Inside each drive layer of a robotic hand, one differential drives the next through this gear.

It sits on a 3.99 mm steel shaft that sticks out of a bearing upright. With z = 0 at the upright's face, the shaft ends at z = 13.5 and has a flat, 1.5 mm from its axis, from z = 4.5 to the end. The driven gear is acetal, with 32 teeth of module 0.8 and 20° pressure angle. Its axis is parallel, 25.6 mm away, and its teeth span z = 1 to 7.5. Both turn at the same speed.

The fitter slides your gear along the shaft into mesh after everything else is in place, then fixes it from the side. It carries 0.25 N m in regular work and 0.75 N m at a stall, and runs dry. Make 20 a year.

The partner and the 1:1 ratio fix the teeth: 32 of module 0.8, over the full 6.5 mm width. The tooth force is only 0.25 / 0.0128 = 20 N, so acetal is ample, and it runs dry. The blank is turned from bar and the teeth are hobbed.

The open choice is how it holds the shaft. A hub, 15 mm across, continues for 6 mm beyond the teeth and ends level with the shaft. An M2.5 set screw in the middle of the hub bears on the flat. The large hub diameter is there for the thread: it gives the screw about 5.5 mm of acetal. Placed beyond the teeth, the screw can be reached from the side when the gear is in mesh.

The bore is 4.03 mm, so the gear slides along the shaft by hand with 0.02 mm a side. The teeth are thinned by 0.12 mm for backlash.

CAD program (build123d, mm):

```python
"""Transfer gear. Here z = 0 is the teeth's inner face, 1 mm out from the upright's face; the hub lies on +z."""

import math
from build123d import *

MODULE = 0.8
TEETH = 32
GEAR_W = 6.5
BACKLASH = 0.12
PRESSURE_ANGLE = 20
CENTRES = MODULE * TEETH
HUB_D = 15
TRANSFER_HUB_L = 6
SET_SCREW = (2.5, 6)
SHAFT_BORE = 4.03
TRANSFER_SCREW_Z = GEAR_W + TRANSFER_HUB_L / 2
LOW = (Align.CENTER, Align.CENTER, Align.MIN)


def polar(r, degrees):
    return r * math.cos(math.radians(degrees)), r * math.sin(math.radians(degrees))


def gear_teeth():
    """Involute teeth, the first on +x."""
    pitch = CENTRES / 2
    base, root, tip = pitch * math.cos(math.radians(PRESSURE_ANGLE)), pitch - 1.25 * MODULE, pitch + MODULE
    involute = lambda r: math.degrees(math.sqrt((r / base) ** 2 - 1) - math.acos(base / r))
    half = lambda r: 90 / TEETH - math.degrees(BACKLASH / 2 / pitch) + involute(pitch) - involute(r)
    with BuildSketch() as teeth:
        with BuildLine():
            for k in range(TEETH):
                at = 360 * k / TEETH
                for s in (-1, 1):
                    Line(polar(root, at + s * half(base)), polar(base, at + s * half(base)))
                    ThreePointArc(*[polar(r, at + s * half(r)) for r in (base, pitch, tip)])
                Line(polar(tip, at - half(tip)), polar(tip, at + half(tip)))
                Line(polar(root, at + half(base)), polar(root, at + 360 / TEETH - half(base)))
        make_face()
    return teeth.sketch


def set_screw_hole(z):
    """M2.5, from +x into the bore."""
    return Pos(0, 0, z) * Rot(0, 90, 0) * Solid.make_cylinder(SET_SCREW[0] / 2, HUB_D / 2)


with BuildPart() as part:
    extrude(gear_teeth(), GEAR_W)
    Cylinder(HUB_D / 2, GEAR_W + TRANSFER_HUB_L, align=LOW)
    chamfer(part.edges().group_by(Axis.Z)[-1], 0.4)
    Hole(SHAFT_BORE / 2)
    add(set_screw_hole(TRANSFER_SCREW_Z), mode=Mode.SUBTRACT)

result = part.part
```
